The hinged upright of a framed glass door 637 mm high carries two bought hinges and holds one edge of a 4 mm pane, 539 mm high, in a soft channel 7 mm wide, 7.5 mm deep and 527 mm long. With the door's outer edge, mid-height and rear face as datums, the hinge cups (34.5 mm across, 12.5 mm deep) centre 22 mm in at ±240 mm, each with two 3.5 x 15 mm screws 45 mm apart and 9.5 mm further in, through a 1.5 mm flange; the crosspieces butt on 55 mm in, each with two 8 x 50 mm dowels sunk by half, at ±284.5 and ±307.5 mm, 9 mm from the rear face; the pane's edge lies 49 mm in. Leaning on the open door pulls a hinge with 200 N and loads each corner with 21 Nm; 50,000 a year.

Cup, slot and dowels compete for the same 55 mm of width. I use 18 mm MDF, sawn, routed and bored, then painted with bores and glue faces masked.

The cup bore, 35 mm across and 13 mm deep, leaves 5 mm to the front face and 4.5 mm to the outer edge. The slot is 7 mm wide and 8 mm deep, so 7.5 mm stays between it and the cup. It gives the pane's edge 2 mm of room.

A slot cut right through would run into the dowel holes. This one stops: its floor is straight for 529 mm, enough for the channel, then runs out on the cutter's 14 mm radius. That clears the pane's corner by 1 mm and ends 3 mm short of the nearest dowel hole.

Dowel holes are 26 mm deep for 25 mm of dowel. Screw pilots, 2.5 mm across and 14.5 mm deep, leave 3.5 mm to the front. The long edges are rounded to 1.5 mm.

CAD program (FreeCAD, mm):

```python
"""Hinge stile."""

import FreeCAD as App
import Part
from FreeCAD import Vector

BOARD = 18
PITCH = 32
ROW_COUNT = 19
ROW_END = PITCH * (ROW_COUNT - 1) / 2
LINK_X = ROW_END - PITCH  # linking holes in the cabinet's side; the hinges lie half a pitch nearer mid-height
DOWEL_D = 8
DOWEL_ROOM = 1
DOOR_H = 637
FRAME, EASE = 55, 1.5
SIGHT_H = DOOR_H - 2 * FRAME
PANE_LAP = 6
PANE_H = SIGHT_H + 2 * PANE_LAP
SLOT_W, SLOT_DEPTH, SLOT_R = 7, 8, 14  # for the pane in its strips; it runs out at the cutter's radius
SLOT_Y, STILE_SLOT = FRAME - SLOT_DEPTH, PANE_H - 10
FRAME_DOWELS, FRAME_DOWEL_L = (11, 34), 50  # from the outer edge of a rail
HINGE_Z = LINK_X - PITCH / 2
CUP_D = 35
CUP_DEPTH = 13
CUP_EDGE = 22
CUP_SCREWS = 45
CUP_SCREW_IN = 9.5
CUP_PILOT = 2.5
CUP_PILOT_DEPTH = 14.5


def frame_moulding(length, slot_length):
    """A frame piece with eased edges and the pane's slot in its inner edge."""
    x = slot_length / 2
    y = SLOT_Y + SLOT_R
    z = -(BOARD + SLOT_W) / 2
    outline = Part.Wire([
        Part.LineSegment(Vector(-x, y - SLOT_R, z), Vector(x, y - SLOT_R, z)).toShape(),
        Part.Arc(Vector(x, y - SLOT_R, z), Vector(x + SLOT_R, y, z), Vector(x, y + SLOT_R, z)).toShape(),
        Part.LineSegment(Vector(x, y + SLOT_R, z), Vector(-x, y + SLOT_R, z)).toShape(),
        Part.Arc(Vector(-x, y + SLOT_R, z), Vector(-x - SLOT_R, y, z), Vector(-x, y - SLOT_R, z)).toShape(),
    ])
    slot = Part.Face(outline).extrude(Vector(0, 0, SLOT_W))

    piece = Part.makeBox(length, FRAME, BOARD, Vector(-length / 2, 0, -BOARD))
    long_edges = [e for e in piece.Edges if abs(e.tangentAt(e.FirstParameter).x) > 0.99]
    return piece.makeFillet(EASE, long_edges).cut(slot)


def stile_dowels():
    return [Vector(s * (DOOR_H / 2 - d), FRAME, -BOARD / 2) for s in (-1, 1) for d in FRAME_DOWELS]


def cup_screws():
    return [
        Vector(x + s * CUP_SCREWS / 2, CUP_EDGE + CUP_SCREW_IN, 0)
        for x in (-HINGE_Z, HINGE_Z)
        for s in (-1, 1)
    ]


def make_stile():
    holes = [
        Part.makeCylinder(DOWEL_D / 2, FRAME_DOWEL_L / 2 + DOWEL_ROOM, p, Vector(0, -1, 0))
        for p in stile_dowels()
    ]
    return frame_moulding(DOOR_H, STILE_SLOT).cut(holes)


down = Vector(0, 0, -1)
cups = [Part.makeCylinder(CUP_D / 2, CUP_DEPTH, Vector(x, CUP_EDGE, 0), down) for x in (-HINGE_Z, HINGE_Z)]
pilots = [Part.makeCylinder(CUP_PILOT / 2, CUP_PILOT_DEPTH, p, down) for p in cup_screws()]

result = make_stile().cut(cups + pilots)
Part.show(result)
```
